At the right front corner of the robot a safety scanner looks out through a slot between the covers. We need the part that holds the scanner and closes the slot behind it, so that nobody sees or reaches into the machine.

Datum: the scanner's axis, at the top edge of the frame plate that supports this part. That edge is 8 mm thick, runs fore and aft 70 inboard, and has M4 threads 9 and 31 behind the axis. It already slopes 1.5 degrees down to the front, to give the beam its dip.

The scanner hangs from below on two M3 screws, 35 each side of the axis. Its 56 mm head looks out above; it weighs 0.28 kg. The slot begins 150 inboard, on the robot's nose, and runs round the corner. The front cover's inner face has a radius of 518 about a point 340 inboard and 335 behind; from 2 below the datum upward it leans back 13 degrees, and inboard of the slot it rises to 37 above. From the axis aft stands the side cover, its inner face 60 outboard at the datum's height and stepping in to 50 outboard at 13 above; its first 20 mm round the corner, and begin 5 and 8 further inboard. The top cover's rim is 39 above. Inside the rim that cover is hollow: its underside is 46 above at a point 90 inboard and 47 behind the axis, and rises to 64 above nearer the rim. A rail under it, 20 wide and 49 above, runs round at a radius of 450 about the front cover's centre. 500 a year.

Shelf and screen can be one folded sheet, which saves joints in a place that shows. I use 3 mm aluminium, laser-cut, bent and powder-coated dark, so that the slot looks empty.

The floor follows the front cover 2 to 3 mm inside it, so the covers can be taken off without touching the shelf. Beside the axis, where the side cover rounds the corner, that edge would come within 0.7 mm of a cover, so it is cut back there by up to 4 mm and stays about 2 mm clear. A 57 mm hole passes the scanner's head, with a 3.4 mm hole each side for its screws. Two 4.5 mm holes fix the shelf to the sloped edge. The shelf itself is flat, and takes the beam's dip from that edge.

Two walls are bent up, one slanted at the inboard end of the slot and one across the back. They rise inside the top cover's rim to 3 to 5 mm under that cover, and are up to 62 mm high at the end and 59 mm at the back. Walls of 37 mm would end at the rim and leave 8 to 29 mm open inside it, enough for a finger. A notch in each wall clears the cover's rail by 3 mm or more, so the rail goes on after the shelf and comes off before it. They stand behind and inboard of the scanner, so its view ahead and outward stays free.

The end wall's front edge leans back with the front cover, 3 to 5 mm off it. A square end that clears the cover by 4.5 mm at a height of 37 would stop 12 mm short of it at the foot. Where the two walls meet, walls no longer than their bends would leave a 7 mm slit. Above its bend the back wall therefore runs 6 mm further inboard, which leaves 2 mm; at the bends a hole about 7 wide and 4 high stays. The widest slot left is 6 mm, at the end wall's front edge inside the top cover's rim, and too narrow for a finger.

The part in OpenSCAD (millimetres):

```openscad
// Right lidar shelf. The origin is the robot's middle, level with the shelf's underside; the scanner's axis, the datum, is at x = -340, y = -335. -y is forward.

$fn = 96;
eps = 0.01;

SIDES = [1, -1];
CLEAR_3 = 3.4;  // ISO 273 clearance holes
CLEAR_4 = 4.5;
BOW_R = 524;
HALF_W = 406;
WALL = 3;
BOND = 0.1;
BLACK = WALL + BOND;
GROOVE = 13;
WALL_X = 270;
LIDAR_AT = [340, -335];
LIDAR_D = 56;
LIDAR_SCREW = 35;
SHELF_T = 3;
SHELF_WALL = [[185, -479], [250, -292]];
SHELF_SCREWS = [-326, -304];
SHELF_CUT = -318;  // from here forward the floor's edge is cut back from the side cover's corner
SHELF_CORNER_R = 5;
FOLD = 7;  // the bends end 1 below this height, where the walls' flat outlines begin
// Both walls end under the top cover, with a notch for its rail. Rows are [place, height]: along the end wall from the corner, forward negative, and x on the back wall
END_WALL = [[-200, FOLD], [0, FOLD], [0, 41], [-30, 48], [-91, 59], [-91, 47], [-134, 47], [-134, 62], [-164, 62], [-189, 54], [-189, 41]];
BACK_WALL = [[248, FOLD], [387, FOLD], [387, 39], [390, 42], [390, 45], [384, 52], [364, 59], [364, 44], [326, 44], [326, 55], [270, 47], [248, 40]];

start = SHELF_WALL[0];
corner = SHELF_WALL[1];
along = corner - start;
length = norm(along);

function arc(centre, r, from, to, steps = 24) =
    [for (i = [0:steps]) let (a = from + (to - from) * i / steps) centre + r * [cos(a), sin(a)]];

module hole(d, at) {
    translate(at) circle(d = d);
}

module floor_outline() {
    side = HALF_W - GROOVE;
    intersection() {
        circle(r = BOW_R - (BLACK + WALL + 3), $fn = 1440);
        polygon(concat(
            [start, corner],
            arc([side - SHELF_CORNER_R, corner.y - SHELF_CORNER_R], SHELF_CORNER_R, 90, 0),
            [[side, SHELF_CUT], start + 150 * [along.y, -along.x] / length]
        ));
    }
}

// The section of the bend from the floor up into a wall, with inner radius SHELF_T; x points out of the shelf
module fold() {
    centre = [0, 2 * SHELF_T];
    polygon(concat(
        [[-1, 0]],
        arc(centre, 2 * SHELF_T, -90, 0),
        [[2 * SHELF_T, FOLD + eps], [SHELF_T, FOLD + eps]],
        arc(centre, SHELF_T, 0, -90),
        [[-1, SHELF_T]]
    ));
}

// A wall along x, outside the floor's edge at y = 0, with its bend between two places
module folded_wall(outline, from, to) {
    translate([from, 0, 0]) rotate([90, 0, 90]) linear_extrude(to - from) fold();
    translate([0, 2 * SHELF_T, 0]) rotate([90, 0, 0]) linear_extrude(SHELF_T) polygon(outline);
}

// Floor, slanted end wall and back of the slot; it lies on the left frame plate, and the right shelf is its mirror image.
module left_lidar_shelf() {
    linear_extrude(SHELF_T) difference() {
        floor_outline();
        hole(LIDAR_D + 1, LIDAR_AT);
        for (s = SIDES) hole(CLEAR_3, LIDAR_AT + [s * LIDAR_SCREW, 0]);
        for (y = SHELF_SCREWS) hole(CLEAR_4, [WALL_X, y]);
    }
    translate([corner.x, corner.y, 0]) rotate(atan2(along.y, along.x))
        folded_wall(END_WALL, -length, 0);
    translate([0, corner.y, 0])
        folded_wall(BACK_WALL, corner.x + 4, HALF_W - GROOVE - 6);
}

mirror([1, 0, 0]) left_lidar_shelf();
```
